- Hinge base for one folding drone arm, and spacer between the body's two plates. Datum: the pivot axis; x outward, z up.
- Plates: faces at z -14 and +24, ending at x -11.5, with 3.2 mm holes at x -50.5 and -19.5, y ±12.75.
- Arm: two ears, 19.8 mm wide over their washers, on a 5 mm pin. Its flat flange lies 6 mm from the pivot, square to the arm, and must stop at 5 degrees above level and 82 below.
- Lock: a 5 mm cross pin rests at x -12.5, z 7, and slides up to 15.5 mm inward. A sprung 4 mm rod on the pin's level guides it and is stopped from behind the block.
- A 15.5 x 8.1 mm plug must pass from the body into the arm while the pivot pin is drawn.
- Moment: 10 Nm upward in flight, 20 Nm proof.
- 1,200 a year, outdoors.

One solid piece keeps the pivot, lock slots and stops true to each other. At 1,200 a year I mill it from 6061-T6 and anodise it.

Two 5.5 mm cheeks leave a 20 mm channel, so the ears have 0.2 mm of side play. The channel flares at its mouth to lead them in. Each cheek ends in a nose with two flats, both 6 mm from the pivot: the front stops the spread arm and the underside the folded one. Thrust therefore goes into solid metal and not into the lock.

The lock slots are 5 mm wide and allow 15.5 mm inward and 3.5 mm outward. The 4 mm rear wall backs the spring and has a 4.2 mm hole for the rod. Below it, a 17 x 11 mm window passes the plug.

M3 threads, 7.5 mm deep above and 7 mm below, sit in the middle of the cheeks. Scallops and side windows remove metal between them.

CAD program (build123d, mm):

```python
"""Root block."""

import math
from build123d import *

def sin(degrees):
    return math.sin(math.radians(degrees))


def cos(degrees):
    return math.cos(math.radians(degrees))


def turned(x, y, degrees):
    return x * cos(degrees) - y * sin(degrees), x * sin(degrees) + y * cos(degrees)


M3 = 3
M3_DRILL = 2.5
TAP_RUNOUT = 2  # drilled past each blind thread
LEAD_IN = 0.4  # mouth_chamfer's default; the pivot hole has its own size
GAP = 38
PIVOT_UP = 14
DROOP = 82  # folded arm, below level
DIHEDRAL = 5  # spread arm, above level
FOLD = DROOP + DIHEDRAL
BLOCK_W, CHANNEL_W, CHANNEL_ROUND = 31, 20, 4.5
BLOCK_REAR, BLOCK_FRONT, BLOCK_TOP = -54.5, -14.5, GAP - PIVOT_UP
BLOCK_SCREWS, BLOCK_THREAD = [(x, y) for x in (-50.5, -19.5) for y in (-12.75, 12.75)], 7.5
NOSE_TOP, NOSE_ROUND, ROOT_ROUND = 15, 7, 2.2
STOP = 6  # pivot to both stop faces, and to the arm's flange
TOWER, SCALLOP_REAR, SCALLOP_ROUND = (-23.5, -15.5), -46, 5.5
WINDOW_X, WINDOW_Z, WINDOW_STEP, WINDOW_ROUND = (-45, -23.5), (-10.5, 1.5), (-15.5, -3.5), 2.2
CHEEK_HOLES, CHEEK_HOLE_D = [(0, 9.5), (-34.5, 8)], 2
BROW_X, BROW_UP = -4, 1  # the nose's top stands higher from here outward
WALL_T, BLOCK_FLOOR = 4, 2
FORK_MOUTH, FORK_FLARE = 4.5, 30  # the channel widens from here, in degrees a side, to lead the ears in
CABLE_WINDOW, CABLE_WINDOW_Z, CABLE_ROUND = (17, 11), -4.5, 2.2  # passes an XT60 plug, 15.5 x 8.1
PIVOT_D = 5
PIVOT_CHAMFER = 0.3
LOCK_X = -12.5
LOCK_Z = 7
LOCK_D = 5
LOCK_TRAVEL, LOCK_SPARE = 15.5, 3.5  # slot behind and ahead of the pin
GUIDE_HOLE = 4.2
SPRING_SEAT = BLOCK_REAR + WALL_T
TAIL_ROUND = 1


def near(sketch, *points):
    """The sketch's corners that lie nearest to these points."""
    return [min(sketch.vertices(), key=lambda v: math.dist((v.X, v.Y), p)) for p in points]


def drill(plane, points, d, depth):
    """Flat-ended holes that run from the plane against its normal."""
    return [plane * Pos(*p) * Solid.make_cylinder(d / 2, depth, Plane.XY.offset(-depth)) for p in points]


def tapped(plane, points, depth, d=M3, core=M3_DRILL):
    """Blind threads, with the core hole drilled on past them."""
    return drill(plane, points, d, depth) + drill(plane, points, core, depth + TAP_RUNOUT)


def mouth_chamfer(plane, d, size=LEAD_IN):
    """The lead-in of a hole that runs from the plane's origin against its normal."""
    return Solid.make_cone(d / 2, d / 2 + size, size, plane.offset(-size))


def cut(solids):
    for solid in solids:
        add(solid, mode=Mode.SUBTRACT)


def cheek_outline():
    """Side view of the root block. The nose's underside stops the folded arm, its front the spread one."""
    half = FOLD / 2
    nose = turned(STOP / cos(half), 0, DIHEDRAL - half)
    root = (BLOCK_FRONT, (BLOCK_FRONT * cos(DROOP) - STOP) / sin(DROOP))
    top = NOSE_TOP + BROW_UP
    brow, rise = ((STOP - top * sin(DIHEDRAL)) / cos(DIHEDRAL), top), [(BROW_X + 2 * BROW_UP, top), (BROW_X, NOSE_TOP)]
    scallops = [(TOWER[1], NOSE_TOP), (TOWER[0], NOSE_TOP), (SCALLOP_REAR, NOSE_TOP)]
    with BuildSketch() as s:
        Polygon((BLOCK_REAR, -PIVOT_UP), (BLOCK_FRONT, -PIVOT_UP), root, nose, brow, *rise, scallops[0], (TOWER[1], BLOCK_TOP), (TOWER[0], BLOCK_TOP),
                scallops[1], scallops[2], (SCALLOP_REAR, BLOCK_TOP), (BLOCK_REAR, BLOCK_TOP), align=None)
        fillet(near(s, nose), NOSE_ROUND)
        fillet(near(s, root, *rise), ROOT_ROUND)
        fillet(near(s, *scallops), SCALLOP_ROUND)
        fillet(near(s, brow), TAIL_ROUND)
    return s.sketch


def cheek_window():
    (x0, x1), (z0, z1), (x2, z2) = WINDOW_X, WINDOW_Z, WINDOW_STEP
    with BuildSketch() as s:
        Polygon((x0, z0), (x1, z0), (x1, z2), (x2, z2), (x2, z1), (x0, z1), align=None)
        fillet(s.vertices(), WINDOW_ROUND)
    return s.sketch


def lock_slot():
    with BuildSketch() as s:
        with Locations((LOCK_X + (LOCK_SPARE - LOCK_TRAVEL) / 2, LOCK_Z)):
            SlotCenterToCenter(LOCK_TRAVEL + LOCK_SPARE, LOCK_D)
    return s.sketch


def block_channel():
    with BuildSketch() as s:
        with Locations((SPRING_SEAT, 0)):
            RectangleRounded(-2 * BLOCK_REAR, CHANNEL_W, CHANNEL_ROUND, align=(Align.MIN, Align.CENTER))
        dx, dy = turned(STOP, 0, FORK_FLARE)
        Polygon((FORK_MOUTH, -CHANNEL_W / 2), (FORK_MOUTH + dx, -CHANNEL_W / 2 - dy), (FORK_MOUTH + dx, CHANNEL_W / 2 + dy), (FORK_MOUTH, CHANNEL_W / 2), align=None)
    return s.sketch


outline, window, slot, channel = cheek_outline(), cheek_window(), lock_slot(), block_channel()
rear = Plane.YZ.offset(BLOCK_REAR)
with BuildPart() as p:
    with BuildSketch(Plane.XZ):
        add(outline)
        add([window, slot], mode=Mode.SUBTRACT)
        Circle(PIVOT_D / 2, mode=Mode.SUBTRACT)
        with Locations(CHEEK_HOLES):
            Circle(CHEEK_HOLE_D / 2, mode=Mode.SUBTRACT)
    extrude(amount=BLOCK_W / 2, both=True)
    with BuildSketch(Plane.XY.offset(BLOCK_FLOOR - PIVOT_UP)):
        add(channel)
    extrude(amount=GAP, mode=Mode.SUBTRACT)
    with BuildSketch(rear):
        with Locations((0, LOCK_Z)):
            Circle(GUIDE_HOLE / 2)
        with Locations((0, CABLE_WINDOW_Z)):
            RectangleRounded(*CABLE_WINDOW, CABLE_ROUND)
    extrude(amount=WALL_T + CHANNEL_ROUND, mode=Mode.SUBTRACT)
    cut([mouth_chamfer(Plane.ZX.offset(BLOCK_W / 2), PIVOT_D, PIVOT_CHAMFER)])
    cut(tapped(Plane.XY.offset(BLOCK_TOP), BLOCK_SCREWS, BLOCK_THREAD))
    cut(tapped(Plane((0, 0, -PIVOT_UP), (1, 0, 0), (0, 0, -1)), BLOCK_SCREWS, BLOCK_THREAD - 0.5))

result = p.part
```
